- Closes one side of the neck box under a robot's head; 20 a year, two per robot.
- Datum: the box's underside at the turn axis; y to the rear, z up.
- Floor flange: M3 threads at z = 6.3, y = -32.5, -16.5, -0.5, 15.5 and 31.5.
- Front cover: upright at y = -44.5 up to z = 19, then sloping to the rear at 29° above level for 64 mm. M3 threads 7, 24.5, 42 and 59.5 mm along the slope, 6.5 mm inside its face.
- Rear cover: starts at y = 45, z = 0 and leans 30° backward for 67 mm. M3 threads 10, 28.5 and 47 mm along it, 6.5 mm inside.
- The head's link comes out through the open top. The chin swings close over the front slope, so nothing may stand above that face.
- Load: about 15 N if someone carries the robot by its neck. Visible, indoors.

This is a cover with little load, so 1.5 mm aluminium sheet is enough. It is laser cut, with no bends.

The neighbours already have the threads. The plate therefore needs only twelve plain 3.4 mm holes, and the same piece turned over serves the other side.

Its edge follows the outer lines of both covers, so the box closes without steps. The front slope ends at z = 19 + 64 × sin 29° = 50 mm and the rear cover at 67 × cos 30° = 58 mm. The top edge therefore runs level at 50 mm, rises near the rear and finishes at 58 mm. It stays open between the covers for the link. Corners are rounded by 2 or 3 mm, as hands touch them.

CAD program (FreeCAD, mm):

```python
"""Neck side, drawn flat from the brief's datum: x here is the brief's y (to the rear), and y here is its z (up)."""

import math
import FreeCAD as App
import Part
from FreeCAD import Vector

MEDIUM = 1.5
M2, M25, M3, M4 = 2, 2.5, 3, 4  # thread sizes; CLEAR gives the plain hole for each
CLEAR = {M2: 2.4, M25: 2.9, M3: 3.4, M4: 4.5}
NECK_FRONT = -44.5
NECK_BACK = 45
SKIRT_H, SLOPE, SLOPE_L, BACK_LEAN, BACK_L = 19, 29, 64, 30, 67
NECK_ROW = 6.3
FLOOR_SCREWS = (-32.5, -16.5, -0.5, 15.5, 31.5)
SLOPE_SCREWS, BACK_SCREWS, COVER_ROW = (7, 24.5, 42, 59.5), (10, 28.5, 47), 6.5


def polar(r, angle, centre=(0, 0)):
    return centre[0] + r * math.cos(math.radians(angle)), centre[1] + r * math.sin(math.radians(angle))


def turned(point, angle, centre=(0, 0)):
    """A point given in axes that lie at centre and are turned by angle."""
    return polar(point[1], angle + 90, polar(point[0], angle, centre))


def outline(points):
    """A polygon face; a third number rounds that corner."""
    corners, runs = [Vector(*p[:2]) for p in points], []
    for k, (corner, point) in enumerate(zip(corners, points)):
        back = (corners[k - 1] - corner).normalize()
        on = (corners[(k + 1) % len(corners)] - corner).normalize()
        r, half = (*point, 0)[2], math.acos(max(-1, min(1, back.dot(on)))) / 2
        if r:
            middle = corner + (back + on).normalize() * (r / math.sin(half) - r)
            runs.append([corner + back * (r / math.tan(half)), middle, corner + on * (r / math.tan(half))])
        else:
            runs.append([corner])
    edges = []
    for a, b in zip(runs, runs[1:] + runs[:1]):
        if len(a) == 3:
            edges.append(Part.Arc(*a).toShape())
        if (a[-1] - b[0]).Length > 1e-6:
            edges.append(Part.LineSegment(a[-1], b[0]).toShape())
    return Part.Face(Part.Wire(edges))


def pierce(shape, points, d):
    """Round holes through the plate."""
    return shape.cut([Part.makeCylinder(d / 2, MEDIUM, Vector(*p)) for p in points])


SLOPE_FOOT, BACK_FOOT = (NECK_FRONT, SKIRT_H), (NECK_BACK, 0)
FLOOR_ROW = [(y, NECK_ROW) for y in FLOOR_SCREWS]
SLOPE_ROW = [turned((s, -COVER_ROW), SLOPE, SLOPE_FOOT) for s in SLOPE_SCREWS]
BACK_ROW = [turned((s, COVER_ROW), 90 - BACK_LEAN, BACK_FOOT) for s in BACK_SCREWS]

brow, crest = polar(SLOPE_L, SLOPE, SLOPE_FOOT), polar(BACK_L, 90 - BACK_LEAN, BACK_FOOT)
plate = outline([(NECK_FRONT, 0, 2), (*BACK_FOOT, 2), (*crest, 2), (crest[0] - 22, crest[1], 3), (crest[0] - 28, brow[1], 3), (*brow, 3), (*SLOPE_FOOT, 2)])
plate = plate.extrude(Vector(0, 0, MEDIUM))
plate = pierce(plate, FLOOR_ROW + SLOPE_ROW + BACK_ROW, CLEAR[M3])

result = plate
Part.show(result)
```
